Inside a drill chuck's steel gripping sleeve, this piece turns a 40° twist into the small movements that lock and unlock a spring. In mm rearward from the closed jaw tips, the sleeve has a 20.15 bore radius, tapering ahead of 31.7 to 18.2 at a floor from 26.2 to 27.2, cut by three 70° slots that must stay free for driving tongues; the lugs between them, centred at 50°, 170° and 290°, each have a 2.2 hole at radius 15.5, with at least 1 mm free ahead. The chuck's body, of 13 radius, passes through the floor. A ring of 18.35 outer radius, which flares at 45° from about 36, turns inside from 30.2 rearward, and two spring humps, 4 wide from 31.7, press outward through it with about 12 N at 0° and 180°: locked, the first needs plain wall and the second a 0.8 deep seat; with the sleeve at −40° both need 0.8. The sleeve slides on from the front over the sprung humps, in any of three positions; 200,000 are needed a year.

The liner carries only the humps' 12 N, since the tongues bear on steel. It is moulded in PA6-GF30, which puts the cams in at no extra cost and is stiff enough for thin walls.

- **Bore:** 18.5 mm radius, 0.15 mm clear of the ring.
- **Cams:** 0.8 mm recesses at 40° for the first hump, and at 180° and 220° for the second. The set repeats every 120°, so any of the three fitting positions works. All recesses open to the rear with a slight taper, so that the core draws out. Behind them 0.5 to 0.8 mm of wall remains, least at the rear rim.
- **Mouth:** it is coned 1.05 mm wide over 1.1 mm of height and presses the humps in as the sleeve slides on.
- **Feet:** three, 46° wide, stand on the 50° lugs and leave the lugs' steel edges to the tongues.
- **Fixing:** 2 mm pegs pass through the holes and are hot-staked to heads 3.4 mm across and 1 mm thick.

The model, in CadQuery:

```python
"""Cam liner."""

import math

import cadquery as cq

JAW_PLACES = (90, 210, 330)
JOURNAL_R = 13
RING_T = 1.2
RING_R = 17.15
RING_Z = 30.2
TONGUE_ANGLE = 30
PAWL_AT, DETENT_AT = 0, 180
LOCK_ANGLE = 40
SLEEVE_R = 42.7 / 2
SLEEVE_Z = 26.2
KNURL_DEPTH = 0.3
KNURL_R = SLEEVE_R - KNURL_DEPTH
BAND_R = KNURL_R + KNURL_DEPTH / 3  # the sleeve's outside where it is not knurled
SLEEVE_T = 1
TAPER_Z = 31.5
SLOT_R = 17.6
PEG_D, PEG_R, PEG_HEAD_D, PEG_HEAD_T = 2, 15.5, 3.4, 1
LINER_R, LINER_FLOOR_Z, LINER_TOP_Z = RING_R + RING_T + 0.15, RING_Z - 0.3, 37
CAM_DEPTH, CAM_Z, LEAD_IN = 0.8, 31.3, 1.1
CAMS = {PAWL_AT + LOCK_ANGLE: 6, DETENT_AT: 3, DETENT_AT + LOCK_ANGLE: 3}  # radius of each recess
PLAY = 0.1


def sector(radius, angle, middle, z):
    """A wedge of the circle at height z, angle degrees wide about middle."""
    start, mid, end = (
        (radius * math.cos(math.radians(a)), radius * math.sin(math.radians(a)))
        for a in (middle - angle / 2, middle, middle + angle / 2)
    )
    return cq.Workplane("XY", origin=(0, 0, z)).lineTo(*start).threePointArc(mid, end).close()


SLEEVE_BORE_R = BAND_R - SLEEVE_T
SLOT_PLACES = [place + LOCK_ANGLE // 2 for place in JAW_PLACES]
staked = True

foot_z, outer = SLEEVE_Z + SLEEVE_T, SLEEVE_BORE_R - PLAY / 2
liner = (
    cq.Workplane("XZ")  # the mouth is coned, to press the spring's humps in as the sleeve goes on
    .polyline([
        (JOURNAL_R + 0.4, foot_z), (SLOT_R + 0.15, foot_z), (SLOT_R + 0.75, foot_z + 0.55), (outer, TAPER_Z + 0.3),
        (outer, LINER_TOP_Z), (LINER_R + LEAD_IN, LINER_TOP_Z), (LINER_R + 0.05, LINER_TOP_Z - LEAD_IN),
        (LINER_R, LINER_FLOOR_Z), (JOURNAL_R + 0.4, LINER_FLOOR_Z),
    ])
    .close()
    .revolve(360, (0, 0, 0), (0, 1, 0))
)

for place in SLOT_PLACES:  # three feet, narrower than the sleeve's lugs: the tongues meet steel
    gap = sector(SLEEVE_R, TONGUE_ANGLE + LOCK_ANGLE + 4, place, foot_z).extrude(LINER_FLOOR_Z - foot_z)
    liner = liner.cut(gap)

for place, radius in CAMS.items():  # the pawl's recess and the detent's two seats, thrice: any tongue suits any slot
    recess = cq.Solid.makeCone(radius, radius + 0.05, LINER_TOP_Z - CAM_Z)
    recesses = (
        cq.Workplane("XY", origin=(0, 0, CAM_Z))
        .polarArray(LINER_R + CAM_DEPTH - radius, place, 360, 3)
        .eachpoint(lambda loc: recess.moved(loc), True)
    )
    liner = liner.cut(recesses)

# pegs, hot-staked through the sleeve
peg_places = cq.Workplane("XY", origin=(0, 0, SLEEVE_Z)).polarArray(PEG_R, SLOT_PLACES[0] + 60, 360, 3)
head_d = PEG_HEAD_D if staked else PEG_D
pegs = peg_places.circle(PEG_D / 2).extrude(SLEEVE_T, combine=False)
heads = (
    cq.Workplane("XY", origin=(0, 0, SLEEVE_Z))
    .polarArray(PEG_R, SLOT_PLACES[0] + 60, 360, 3)
    .circle(head_d / 2)
    .extrude(-PEG_HEAD_T * (PEG_HEAD_D / head_d) ** 2)
)

result = liner.union(pegs).union(heads)
```
